This part closes the hollow side of a hooked box link that carries a tilting harvester head. With the head upright, it also lands on the head's stop.

- Datum: the tilt pin's axis; positions are (up, back) in mm.
- The face toward the head runs through (35, -39), (204, 114), (521, 114) and (582, -89).
- It starts against a hub of 88 mm diameter and ends at the lower edge of the rotator's seat.
- Two side plates of 12 mm enclose it, 76 mm apart, from 72 mm out from the pin. Their edges are flush with its face toward the head, so the stop, which is wider than the link, lands on them too.
- Between the side plates, two foot plates of 12 mm stand on edge against its inner face, one along each side, from 20 to 170 mm from the pin.
- The stop bears on the first flat, 90 to 125 mm from the pin, as the tilt cylinder presses with 4.2 kNm.
- The link bends with up to 9.2 kNm, where it is 118 mm deep over its outer faces.
- 150 needed yearly, for outdoor use.

Two loads matter here: the link's bending, and the blow on the stop. For bending, 8 mm plate puts the flanges 110 mm apart, so the strap carries 84 kN over 76 x 8 mm, or 138 MPa. S355 has more than twice that.

On the stop the force is 4.2 kNm / 0.108 m = 39 kN. Spread over 35 x 76 mm it is about 15 MPa, but 8 mm plate held only along its two sides would bend under that at some 660 MPa. It doesn't have to: the stop also lands on the side plates' edges, and the foot plates back the strap. These four edges, each 12 x 35 mm, take the 39 kN at about 23 MPa, a fifteenth of S355's yield, which leaves room for the blow. So the strap needs no separate pad.

The part is a laser-cut strip with two bends, 42° and 73°, both toward the head. Their inside radius is 14 mm, which suits this plate and leaves no sharp corner in the throat of the hook, where stress would gather. The ends stay square, and the lower one is welded to the hub.

The part in CadQuery (millimetres):

```python
"""Inner strap.

x is up and y is back, with the tilt pin's axis at TILT_PIVOT, not at the origin; z runs across the strap's width.
The names keep the head's axes: NOSE_Y lies along x here, and ROTATOR_Z, NOSE_Z and slant_to's z along y.
"""

import math
import cadquery as cq

PLATE = 12
LIGHT = 8
BEND = 1.7  # inside radius, in thicknesses
TILT_PIVOT = (583, 266)
LINK_HALF = 50
NOSE_Y = 1165
ROTATOR_Z = 105
NOSE_FLAT = 72
LINK_FOOT, LINK_SLANT, LINK_THROAT = 52, 42, (1104, 380)


def polar(r, angle, about=(0, 0)):
    return (about[0] + r * math.cos(math.radians(angle)), about[1] + r * math.sin(math.radians(angle)))


def far_side(path, t):
    """The corners of a bent plate's other face: path is one face, and the metal lies to its left."""
    spots = [cq.Vector(*p) for p in path]
    ways = [(b - a).normalized() for a, b in zip(spots, spots[1:])]
    far = []
    for spot, came, goes in zip(spots, ways[:1] + ways, ways + ways[-1:]):
        across = cq.Vector(-came.y - goes.y, came.x + goes.x) * (t / (1 + came.dot(goes)))
        far.append((spot.x + across.x, spot.y + across.y))
    return far


def on_slant(across, along):
    """A place in (x, y), from the tilt pin across and along the slant of the upright link's foot."""
    return polar(along, LINK_SLANT, polar(across, LINK_SLANT + 90, TILT_PIVOT))


def slant_to(across, z):
    return on_slant(across, (z - on_slant(across, 0)[1]) / math.sin(math.radians(LINK_SLANT)))


NOSE_Z = ROTATOR_Z + NOSE_FLAT
LINK_INNER = [on_slant(-LINK_FOOT, 0), slant_to(-LINK_FOOT, LINK_THROAT[1]), LINK_THROAT, (NOSE_Y, NOSE_Z)]
STRAP_W = 2 * (LINK_HALF - PLATE)
path = LINK_INNER
t = LIGHT
length = STRAP_W
radius = round(BEND * t)

far = far_side(path, t)
piece = cq.Workplane("XY").polyline(path + far[::-1]).close().extrude(length)

# both bends turn away from the metal's side, so path is the inside of each
for corners, r in ((path[1:-1], radius), (far[1:-1], radius + t)):
    for x, y in corners:
        piece = piece.edges(cq.selectors.NearestToPointSelector((x, y, length / 2))).fillet(r)

result = piece
```
